- Purpose: closes the gap between a plug and the metal mouth of its port against radiation, and earths the plug there.
- Seat round the plug: 13.15 wide, 8.05 high, 10.5 long from the port's stop; sunk 0.2 mm at the sides, 0.25 above and below. Corner radius 0.64.
- Two pegs underneath, 1.2 across and 0.25 high, 4.5 either side of centre and 8.0 from the stop.
- A land 5.75 wide fills the middle of the underside and must stay bare.
- Port mouth: 14 x 8.95 nominal. The plug enters nose first, many times.
- Contact force: 4 to 9 N on each of the four sides.
- Fitted from above on the closed plug, without tools.
- Indoors, 0 to 70 °C. 200,000 a year.

With gaps of only 0.2 mm, the contact has to be thin, springy and sunk in the seat. I use extra-hard 301 strip, 0.16 mm thick. A progressive die cuts and forms it, and slides close its sides round a mandrel.

A band 5.7 mm long wraps the plug. From it 22 fingers run back toward the stop, so the port's edge meets their slopes first: eight on top, five on each side, four underneath. Slits of 0.25 mm part them. On top their crests stand about 0.5 mm proud and are squeezed about 0.3 mm; at the sides and underneath they stand nearly 0.6 mm proud and are squeezed 0.35 to 0.37 mm.

On top, the fingers' crest, heel and tip are 0.57, 0.51 and 0.57 mm over the seat. At that height, and 3.2 mm from root to crest, five side fingers with rigid roots would press with 10 N. The band flexes too, which leaves an estimated 4.6 N. In the widest port that falls to 3.6 N, which misses the 4 N asked by 0.4 N. The crest, heel and tip of the side fingers are therefore 0.05 mm higher, at 0.62, 0.56 and 0.62 mm over the seat. At 4.6 N for 0.3 mm that adds about 0.8 N, which makes 4.4 N in the widest port and 5.4 N in a nominal one.

The underside would be weaker still. Its four fingers are 1.25 mm wide, against 1.15 mm at the sides, and at the height of the top's they would be squeezed 0.27 mm. If the flaps flex as the sides do, that gives 13.3 N per mm: 3.6 N in a nominal port and 2.8 N in the widest, which misses the 4 N too. The crest, heel and tip of these four are therefore 0.1 mm higher than on top, at 0.67, 0.61 and 0.67 mm over the seat. That adds 1.3 N, which makes 4.9 N in a nominal port and 4.1 N in the widest. The flaps have free ends and may flex more, so the force underneath must be measured on the first collars.

The flaps end beside the land. A 1.4 mm hole in each snaps over a peg, because strip this hard does not take a deep dimple.

The part in CadQuery (millimetres):

```python
"""EMI collar. A spring clip whose flaps snap over the bottom shell's pegs. One half is drawn and mirrored."""

import cadquery as cq

body_w = 13.55
body_h = 8.55
play = 0.1
wall = 1.0
collar_t, collar_r, seat_depth, side_seat_depth = 0.16, 0.64, 0.25, 0.2
finger_path = [(4.5, 0), (1.3, 0.57), (0.75, 0.51), (0.25, 0.57)]
side_rise, under_rise = 0.05, 0.1  # how much higher these fingers stand than the top's, to press with 4 N in the widest port
collar_l, band_y, finger_slit = 10.4, 4.7, 0.25
peg_x, peg_y, peg_d = 4.5, 8.0, 1.2  # a hole in each flap snaps over a peg, as hard strip takes no deep dimple
top_fingers, top_pitch, side_fingers, side_pitch, under_fingers = 8, 1.5, 5, 1.4, 2
seat_w, seat_h = body_w - 2 * side_seat_depth, body_h - 2 * seat_depth
flap_x = (top_fingers / 2 - under_fingers) * top_pitch + finger_slit / 2  # where each flap ends, under the plug


def bent_strip(workplane, points, thickness, radius):
    """The outline of a strip with one face through the points, bent to the radius, and its thickness to their left."""
    points = [cq.Vector(*point) for point in points]
    normals = [cq.Vector(0, 0, 1).cross(b - a).normalized() for a, b in zip(points, points[1:])]
    near, far = [], []
    for corner, n, m in zip(points[1:-1], normals, normals[1:]):
        r = radius if n.cross(m).z > 0 else -radius  # positive where the strip bends to the left
        centre = corner + (n + m) * (r / (1 + n.dot(m)))
        directions = [n, (n + m).normalized(), m]
        near.append([centre - d * r for d in directions])
        far.append([centre - d * (r - thickness) for d in directions])

    start, end = points[0], points[-1]
    far_start, far_end = start + normals[0] * thickness, end + normals[-1] * thickness
    outline = workplane.moveTo(start.x, start.y)
    for a, b, c in near:
        outline = outline.lineTo(a.x, a.y).threePointArc(b, c)
    outline = outline.lineTo(end.x, end.y).lineTo(far_end.x, far_end.y)
    for a, b, c in reversed(far):
        outline = outline.lineTo(c.x, c.y).threePointArc(b, a)
    return outline.lineTo(far_start.x, far_start.y).close()


def finger_offsets():
    """The middles of the collar's fingers, along its top, a side and a flap."""
    top = [(k - (top_fingers - 1) / 2) * top_pitch for k in range(top_fingers)]
    side = [(k - (side_fingers - 1) / 2) * side_pitch for k in range(side_fingers)]
    return top, side, top[:under_fingers]


top, side, under = finger_offsets()
rows = [(0, seat_h, [x for x in top if x > 0], top_pitch, 0), (90, seat_w, side, side_pitch, side_rise), (180, seat_h, under, top_pitch, under_rise)]
root, *bends = finger_path

band_path = [(0, body_h - seat_depth), (seat_w / 2, body_h - seat_depth), (seat_w / 2, seat_depth), (flap_x, seat_depth)]
collar = bent_strip(cq.Workplane("XZ", origin=(0, collar_l, 0)), band_path, collar_t, collar_r).extrude(collar_l - band_y)

for angle, across, offsets, pitch, rise in rows:
    raised = [(y, z + rise) for y, z in reversed(bends)]
    finger = bent_strip(
        cq.Workplane("YZ"), [*raised, root, (collar_l, 0)], collar_t, collar_r + collar_t
    ).extrude((pitch - finger_slit) / 2, both=True)
    for middle in offsets:
        collar = collar.union(
            finger.translate((middle, 0, across / 2))
            .rotate((0, 0, 0), (0, 1, 0), angle)
            .translate((0, 0, body_h / 2))
        )

collar = collar.cut(cq.Workplane("XY", origin=(peg_x, peg_y, 0)).cylinder(wall, peg_d / 2 + play))

result = collar.mirror("YZ", union=True)
```
